Pupils must be able to take the battery out of a small robot without tools, and this part carries the battery holder and fixes it to the circuit board. From the centre of the holder's base on the board, the holder is 31 mm long fore and aft, 29 mm wide and 57 mm high, is taped by its top with 1 mm foam, and takes its cells from both sides; loaded, it weighs 103 g. The board is 1.6 mm thick, with a window 20.6 mm wide from 10.4 to 18.5 mm ahead and a captive M3 nut 25 mm behind; turning shaft ends stand 16.5 mm to each side, another board begins 19 mm ahead, and wires cross 65 mm up. The pack leaves to the rear, and 300 are made a year.

The cells go in from the sides, and the shaft ends leave only 2 mm there, so the cover is an open hoop as wide as the holder. It is laser cut from 1.5 mm ABS sheet and bent hot, which needs only a simple form.

Inside, the hoop is 32 mm long and 58 mm high: the holder with 0.5 mm at each end, plus the foam. Its top is 59.5 mm up, which leaves room to lift it under the wires.

In front, a 20 mm tongue goes down through the window and turns forward. It reaches 5 mm under the board with 0.3 mm of play, and its chamfered corners help it in. Behind, a 14 mm foot has one 3.2 mm hole for a thumb screw. With that screw out, the pack slides back 5.3 mm, lifts 3.7 mm and comes away, so one fastener is enough.

CAD program (FreeCAD, mm):

```python
"""Battery cover. A hoop that carries the holder: its tongue hooks under the board in front, and a thumb screw holds its foot behind."""

import FreeCAD as App
import Part
from FreeCAD import Vector

BOARD_T = 1.6
M3_HOLE = 3.2
HOLDER_L = 31
HOLDER_W = 29
HOLDER_H = 57
COVER_T = 1.5
COVER_R = 1.5
COVER_PLAY = 0.5
TAPE_T = 1
HOOK_W = 20
HOOK_L = 6
HOOK_PLAY = 0.3
HOOK_LEAD_IN = 1
COVER_FOOT = 14
COVER_SCREW_BEHIND = 7.5
COVER_INSIDE, COVER_H = HOLDER_L / 2 + COVER_PLAY, HOLDER_H + TAPE_T
COVER_OUTSIDE = COVER_INSIDE + COVER_T
COVER_SCREW_X = -COVER_OUTSIDE - COVER_SCREW_BEHIND
HOOK_DROP = BOARD_T + HOOK_PLAY + COVER_T


def profile(corners, width):
    """A prism centred on y = 0, from corners (x, z, radius)."""
    points = [Vector(x, -width / 2, z) for x, z, r in corners]
    arcs = []
    for i, (x, z, r) in enumerate(corners):
        p = points[i]
        a = (points[i - 1] - p).normalize()
        b = (points[(i + 1) % len(points)] - p).normalize()
        arcs.append((p + a * r, p + (a + b) * (r * (1 - 0.5 ** 0.5)), p + b * r))
    edges = []
    for i, (start, middle, end) in enumerate(arcs):
        edges.append(Part.LineSegment(arcs[i - 1][2], start).toShape())
        if corners[i][2] > 0:
            edges.append(Part.Arc(start, middle, end).toShape())
    return Part.Face(Part.Wire(edges)).extrude(Vector(0, width, 0))


inner, outer = COVER_INSIDE, COVER_OUTSIDE
hook_top = COVER_T - HOOK_DROP
section = profile([(inner, 0, 0), (outer, 0, 0),
                   (outer, COVER_H + COVER_T, COVER_R + COVER_T), (-outer, COVER_H + COVER_T, COVER_R + COVER_T),
                   (-outer, COVER_T, COVER_R), (-outer - COVER_FOOT, COVER_T, 0),
                   (-outer - COVER_FOOT, 0, 0), (-inner, 0, COVER_R + COVER_T),
                   (-inner, COVER_H, COVER_R), (inner, COVER_H, COVER_R)], HOLDER_W)
hook = profile([(inner, -HOOK_DROP, COVER_R + COVER_T), (outer + HOOK_L, -HOOK_DROP, 0),
                (outer + HOOK_L, hook_top, 0), (outer, hook_top, COVER_R),
                (outer, 0, 0), (inner, 0, 0)], HOOK_W)
tip = [e for e in hook.Edges
       if abs(e.CenterOfMass.x - outer - HOOK_L) < 0.01 and abs(e.Length - COVER_T) < 0.01]
hook = hook.makeChamfer(HOOK_LEAD_IN, tip)
part = section.fuse(hook).removeSplitter()
part = part.cut(Part.makeCylinder(M3_HOLE / 2, COVER_T, Vector(COVER_SCREW_X, 0, 0)))

result = part
Part.show(result)
```
